Behind the last table of a router the bed is open for 707 mm, from the table's edge to the end of the frame, and chips and offcuts must not fall in. The opening is framed by two rails 80 mm wide, with outer faces 1,206 mm apart, and by a cross member 80 mm wide at the far end, all level on top; nothing supports the edge next to the table. The cover has to bear dropped offcuts and a hand tool laid on it, and come off for access to the hoses below. One is needed per machine, 60 a year.

A flat sheet is enough, because three sides rest on the frame. It is laser cut from 4 mm S235, 695 x 1,200 mm, and painted. That leaves 2 mm to the table, 10 mm at the frame's end and 3 mm at each side, so it drops in without fitting.

Its weight is 0.695 x 1.2 x 4 x 7.85 = 26 kg, which two people lift off. The free edge spans 1,046 mm and may sag by about 3 mm under its own weight. For a chip cover I accept that rather than add a folded stiffener.

Four 7.5 mm holes for M6 screws lie over the middle of the rails, 100 mm in from each end. The wide holes forgive the tolerance of a welded frame.

CAD program (CadQuery, mm):

```python
"""Tail plate."""

import cadquery as cq


def both(size, centre=0):
    return [centre - size, centre + size]


WIDE = {5: 6.5, 6: 7.5}  # clearance in panels and across bends
DECK_TUBE = (80, 140, 6)
TABLE_W = 1220
TABLE_LIP = 7
DECK_SIDE = TABLE_W / 2 - TABLE_LIP
DECK_Y = DECK_SIDE - DECK_TUBE[0] / 2
TAIL_PLATE = (5295, 5990)
DECK_PLATE_W, DECK_PLATE_T, DECK_PLATE_EDGE = 1200, 4, 100


def deck_plate_screws(plate):
    return [plate[0] + DECK_PLATE_EDGE, plate[1] - DECK_PLATE_EDGE]


def deck_plate(plate):
    screws = [(x - plate[0], y) for x in deck_plate_screws(plate) for y in both(DECK_Y)]
    return (
        cq.Workplane("XY")
        .box(plate[1] - plate[0], DECK_PLATE_W, DECK_PLATE_T, centered=(False, True, False))
        .edges("|Z")
        .fillet(4)
        .faces(">Z")
        .workplane(origin=(0, 0, 0))
        .pushPoints(screws)
        .hole(WIDE[6])
    )


result = deck_plate(TAIL_PLATE)
```
